A prism pair sits in a cell inside a recoiling telescope, and this ring keeps it there without chipping it. Measured rearward from the face on which the ring seats, the glass ends 0.17 mm in front of that face, and the cell's 25 × 0.5 internal thread runs from 1.2 to 4.0 mm. At 4.0 mm the cell ends, and a wave washer with a 24.7 mm bore lies on that end. Between ring and glass goes a rubber O-ring of 16 mm bore and 2 mm cord. The end face of the glass is 13 mm wide and reaches 9.2 mm below the axis and 11.4 mm above it, narrowing to 3 mm at the top. It stands in a pocket 13.2 mm wide and 23 mm high, with the cell's seating face on both sides. Light leaves through a window 13 mm wide. The prisms weigh 11 g and see 250 g of shock, about 27 N. The ring is fitted once, with thread adhesive; 1,500 are needed a year.

Hard metal on a prism edge chips it, so the ring bottoms on the cell and only the rubber reaches the glass. A recess 20.2 mm wide and 1.5 mm deep holds the O-ring. The cord crosses the glass above and below the window. There, with the 0.17 mm gap, it has 1.67 mm of room, a 17% squeeze that no longer depends on how hard the ring is tightened. At the sides it lies on the cell, with 1.5 mm of room and a 25% squeeze.

The ring is 3.8 mm long. It stays 0.2 mm below the cell's end, because the wave washer's bore is smaller than the thread and would otherwise ride on it. About 2.6 mm of thread engages, five turns, ample for 27 N. The 14 mm bore clears the 13 mm window.

It is turned from 6061-T6 and black anodised. Two spanner slots, 1.6 mm wide and 0.8 mm deep, are milled across the rear face, and a lead at the front starts the thread.

CAD program (CadQuery, mm):

```python
"""Prism ring."""

import cadquery as cq

SPANNER_W, SPANNER_DEPTH = 1.6, 0.8  # the two slots in the rear face
PRISM = 13
CELL_THREAD_D = 25
RING_OUTER, RING_INNER, RING_LENGTH = CELL_THREAD_D, PRISM + 1, 3.8
CUSHION_SEAT_D, CUSHION_SEAT_DEPTH = 20.2, 1.5  # recess for the O-ring; the ring seats on the cell, and only the rubber meets the glass
LEAD = 0.35

result = (
    cq.Workplane("XY")
    .circle(RING_OUTER / 2)
    .extrude(RING_LENGTH)
    .edges("<Z")
    .chamfer(LEAD)
    .faces("<Z")
    .workplane(origin=(0, 0, 0))
    .cboreHole(RING_INNER, CUSHION_SEAT_D, CUSHION_SEAT_DEPTH)
    .faces(">Z")
    .workplane(origin=(0, 0, RING_LENGTH))
    .rect(2 * RING_OUTER, SPANNER_W)
    .cutBlind(-SPANNER_DEPTH)
)
```
